This is the fixed half of a sideways fold in a drone's arm. Sizes are from the butt plane and the arm's axis. A 35 mm tube enters from the hub side. An upright 5 x 22 mm pin stands 15 mm to one side; on it turns the other half's tongue, from 7.05 mm below the axis to 4.25 mm above, with 1.55 mm of springs and shim on top. A locking sleeve grips by an M44 x 1.5 thread, 10 to 20 mm inboard. Its bore is 42 mm nearer the fold, and 44.6 mm from 20 to 28 mm inboard, where it must drag on a 42 x 1.5 mm O-ring. A 14 mm cable loom passes through. The joint opens 110° and carries 130 N of lift, 382 mm outboard. Yearly need: 1,800.

Nearly every face is round about the arm's axis, so the part is turned from both ends, and only the knuckle, fork and cross holes are milled. 7075 suits the thin wall and the small lugs.

The tube is bonded 42 mm deep in a 35.1 mm bore, with a hole for a rivet as a back-up. The barrel round it is 38.5 mm across. At its end toward the fold, its 1.7 mm wall would carry the 53 N m alone, at 31 MPa.

The fork is 12.9 mm high, which takes tongue, springs and shim with 0.05 mm to spare. Its pin hole is reamed to 4.98 mm, so the pin stays put. Beyond the pin, seen from above, the face slopes back by 55°; with a like slope on the other half, the fold stops at 110°.

The nose is 41.8 mm, to pass the sleeve's bore. The O-ring's groove is 42 mm at its floor, which squeezes the ring by 13%. The 19 mm cable way opens to 22 mm at the fold, to ease the loom round the bend. But the fork's slot runs 8 mm back from the butt plane and cuts through this mouth on the pin's side, toward which the loom bends; left square, its edges there would chafe the cables. So the slot's rim has a radius of 0.5 mm, across its floor and along both walls to the lugs. The mouth flares over 9 mm, longer than the slot, and the slot's inner corners have a radius of 1 mm, so that this rounding runs on without a break. The mouth's rim on the butt face and the lugs' front edges are rounded to the same 0.5 mm by hand, with file and emery cloth; the model leaves these square.

The part in CadQuery (millimetres):

```python
"""Inner hinge."""

import math
import cadquery as cq

LEAD_IN = 0.5
TUBE_D = 35
TUBE_BORE = 35.1
PIN_Y = 15
PIN_D = 5
LUG_R = 5
LUG_ROOT = 3.2
LUG_ROOM = 8
FORK = (-7.1, 5.8)
SLOT_CORNER = 1  # at the floor of the fork's slot, clear of the tongue
LOOM_EDGE = 0.5  # on all edges that face the loom; on the mouth's rim and the lugs' front edges it is cut by hand, and not drawn
PIN_PRESS = PIN_D - 0.02
FOLD_ANGLE = 110  # the motor housing then lies beside the next arm
NOSE_D, NOSE_L, CABLE_BORE, BELL_MOUTH, BARREL_D = 41.8, 10, 19, (22, 9), 38.5
LOCK_THREAD = 44
LOCK_THREAD_L = 10
LOCK_RELIEF = 2.5
INNER_L, INNER_SEAT, INNER_RIVET = 56, 14, 44
RIVET_HOLE = 3.3
LAND_D = 44.4
RING_X = -25.3
RING_GROOVE = (42, 2.1)
SLEEVE_START = -28
THREAD_END = -NOSE_L - LOCK_THREAD_L


def sin(a):
    return math.sin(math.radians(a))


def cos(a):
    return math.cos(math.radians(a))


def spun(points):
    """A half section, (x, radius), revolved about X."""
    return cq.Workplane("XY").polyline(points).close().revolve(360, (0, 0), (1, 0))


def knuckle_waste(side):
    """What is cut off a hinge half that lies toward side: the butt face, the round lug and the slope that stops the fold."""
    slope = (side * 30 * sin(FOLD_ANGLE / 2), PIN_Y + 30 * cos(FOLD_ANGLE / 2))
    lug = cq.Workplane("XY").center(0, PIN_Y).circle(LUG_R).extrude(30, both=True)
    return (
        cq.Workplane("XY")
        .polyline([(0, -30), (0, PIN_Y), slope, (-side * 20, slope[1]), (-side * 20, -30)])
        .close()
        .extrude(30, both=True)
        .cut(lug)
        .edges("|Z")
        .filter(lambda e: abs(math.hypot(e.Center().x, e.Center().y - PIN_Y) - LUG_R) < 0.01 and e.Center().x * side > -0.01)
        .fillet(LUG_ROOT)
    )


LAND_X = THREAD_END - LOCK_RELIEF
INNER_OUTSIDE = [(LUG_R, NOSE_D / 2), (-NOSE_L, NOSE_D / 2), (-NOSE_L - 1.1, LOCK_THREAD / 2), (THREAD_END, LOCK_THREAD / 2), (THREAD_END, NOSE_D / 2), (LAND_X, NOSE_D / 2),
                 (LAND_X, LAND_D / 2), (SLEEVE_START, LAND_D / 2), (SLEEVE_START, BARREL_D / 2), (-INNER_L + LEAD_IN, BARREL_D / 2), (-INNER_L, BARREL_D / 2 - LEAD_IN)]


def socket_inside(side, length, seat):
    """Tube socket with its shoulder, then the way for the loom: a funnel behind and a bell mouth at the fold."""
    bell, depth = BELL_MOUTH
    return [(side * length, TUBE_BORE / 2 + LEAD_IN), (side * (length - LEAD_IN), TUBE_BORE / 2), (side * seat, TUBE_BORE / 2), (side * seat, TUBE_D / 2 - 3),
            (side * (seat - 4), CABLE_BORE / 2), (side * depth, CABLE_BORE / 2), (-side * LUG_R, bell / 2 + LUG_R * (bell - CABLE_BORE) / 2 / depth)]


def on_slot_rim(edge):
    p = edge.positionAt(0.5)
    return -LUG_ROOM - 0.01 < p.x < LUG_R - 0.01 and math.hypot(p.y, p.z) < BELL_MOUTH[0] / 2 + 1


groove, width = RING_GROOVE
ring = spun([(RING_X - width / 2, groove / 2), (RING_X + width / 2, groove / 2), (RING_X + width / 2, LAND_D), (RING_X - width / 2, LAND_D)])
slot = (
    cq.Workplane("XZ", origin=(10 - LUG_ROOM, 0, sum(FORK) / 2))
    .rect(20, FORK[1] - FORK[0])
    .extrude(-30)
    .edges("|Y")
    .fillet(SLOT_CORNER)
)
pin_hole = cq.Workplane("XY").center(0, PIN_Y).circle(PIN_PRESS / 2).extrude(30, both=True)
rivet_hole = cq.Workplane("XY").center(-INNER_RIVET, 0).circle(RIVET_HOLE / 2).extrude(-30)

half = spun(INNER_OUTSIDE + socket_inside(-1, INNER_L, INNER_SEAT)).cut(ring).cut(slot)
# The slot's rim in the cable way, rounded while it still runs out straight to the end
half = half.edges().filter(on_slot_rim).fillet(LOOM_EDGE)
half = half.cut(knuckle_waste(-1)).cut(pin_hole).cut(rivet_hole)

result = half
```
